A 3.4 mm wide stator tooth needs an insulating end piece to wind its coil over, one at each end, 240,000 a year. Radii are from the motor's axis and heights from the ends of the slot liners. These 0.35 mm films flank the tooth and stand 1.5 mm out of the iron. The coil fills radii 14.85 to 20.6 mm and its end turns rise 4.4 mm. The iron has a 1.5 mm locating hole at 22 mm radius. At the rear end two 1 mm terminal pins stand at 22 mm radius, 7.5 degrees either side of the tooth's centre, and a printed ring rests 6.5 mm up. The housing bore is 47 mm round the front end piece and 48 mm round the rear one, where a film collar narrows it to 47.25 mm. The part sees winding tension, soldering, 125 °C and a 480 V class supply.

Heat, soldering and live wire call for a flame-retardant, glass-filled PBT, and 240,000 a year for moulding.

A half-round crown of 2.05 mm radius matches the tooth plus its two films, so the wire bends smoothly from one slot to the other. Cheeks 4.6 mm high hold the end turns on both sides. Below them a foot continues the tooth's outline for 1.5 mm between the films. Wire must then pass 1.5 mm of overlap and 0.35 mm of film to reach iron. A 0.3 mm chamfer leads the foot in.

A 1.35 mm peg enters the iron by 2 mm and stops the piece shifting while it is wound. The outer cheek has two pockets, 1.1 mm wide and 2.6 mm deep, for the pins, and a 2 mm post that carries the ring at 6.5 mm. Cheeks, post and peg have 1 degree of draft.

The model, in build123d:

```python
"""End insulator. A crown for the end turns between two cheeks, on a foot that carries the tooth's outline on between the liners.
The outer cheek has two terminal pockets and a post for the connection ring."""

from math import cos, radians, sin
from build123d import *

DRAFT = 1
EDGE_BREAK = 0.3
LINER_LAP = 1.5  # at each end the liners stand out of the pack and lap the insulator's foot
TOOTH_W = 3.4
YOKE_X = 21
SHOE_TIP_X = 13.4
PEG_X, PEG_HOLE, PEG_L, TOOTH_PLAY = 22, 1.5, 2, 0.15
LINER_T, LINER_X, LINER_LEGS = 0.35, 14.5, (3.6, 5.2)
CHEEKS_X = (14.85, 20.6)
COIL_INSIDE = TOOTH_W / 2 + LINER_T
CHEEK_H, POST_H, CAP_R, INNER_CHEEK_W, INNER_CHEEK_R = 4.6, 6.5, 23.35, 6.6, 0.4
PIN_R = 22
PIN_ANGLE = 7.5
PIN_DEPTH = 2.6
PIN_HOLE = 1.1
OUTWARD = (Align.MIN, Align.CENTER)


def polar(r, angle):
    return r * cos(radians(angle)), r * sin(radians(angle))


def ring_of(r, angles, z=0):
    return [(*polar(r, angle), z) for angle in angles]


inner, outer = CHEEKS_X
with BuildPart() as cap:
    with BuildSketch():
        with Locations((outer, 0)):
            Rectangle(4, 2 * LINER_LEGS[1], align=OUTWARD)
        Circle(CAP_R, mode=Mode.INTERSECT)
        with Locations((SHOE_TIP_X, 0)):
            RectangleRounded(inner - SHOE_TIP_X, INNER_CHEEK_W, INNER_CHEEK_R, align=OUTWARD)
    extrude(amount=CHEEK_H, taper=DRAFT)
    with BuildSketch(Plane.YZ.offset(inner - 0.5)):
        Circle(COIL_INSIDE)
        Rectangle(2 * COIL_INSIDE, COIL_INSIDE, align=(Align.CENTER, Align.MIN), mode=Mode.INTERSECT)
    extrude(amount=outer - inner + 1)
    with BuildSketch(Plane.XY.offset(CHEEK_H)):
        with Locations((PEG_X, 0)):
            Circle(1)
    extrude(amount=POST_H - CHEEK_H, taper=DRAFT)
    with BuildSketch() as foot:
        with Locations((YOKE_X, 0)):
            Rectangle(4, 2 * LINER_LEGS[1], align=OUTWARD)
        Circle(CAP_R, mode=Mode.INTERSECT)
        with Locations((SHOE_TIP_X, 0)):
            RectangleRounded(LINER_X - SHOE_TIP_X, INNER_CHEEK_W, INNER_CHEEK_R, align=OUTWARD)
            Rectangle(YOKE_X - SHOE_TIP_X, TOOTH_W, align=OUTWARD)
        fillet(foot.vertices().filter_by(lambda v: v.X > LINER_X - 0.01 and abs(abs(v.Y) - TOOTH_W / 2) < 0.01), 2 * LINER_T)
    extrude(amount=-LINER_LAP)
    chamfer(cap.edges().group_by(Axis.Z)[0], EDGE_BREAK)  # it leads the foot in between the liners
    with BuildSketch(Plane.XY.offset(-LINER_LAP)):
        with Locations((PEG_X, 0)):
            Circle((PEG_HOLE - TOOTH_PLAY) / 2)
    extrude(amount=-PEG_L, taper=DRAFT)
    with Locations(ring_of(PIN_R, (-PIN_ANGLE, PIN_ANGLE), CHEEK_H)):
        Hole(PIN_HOLE / 2, PIN_DEPTH)

result = cap.part
```
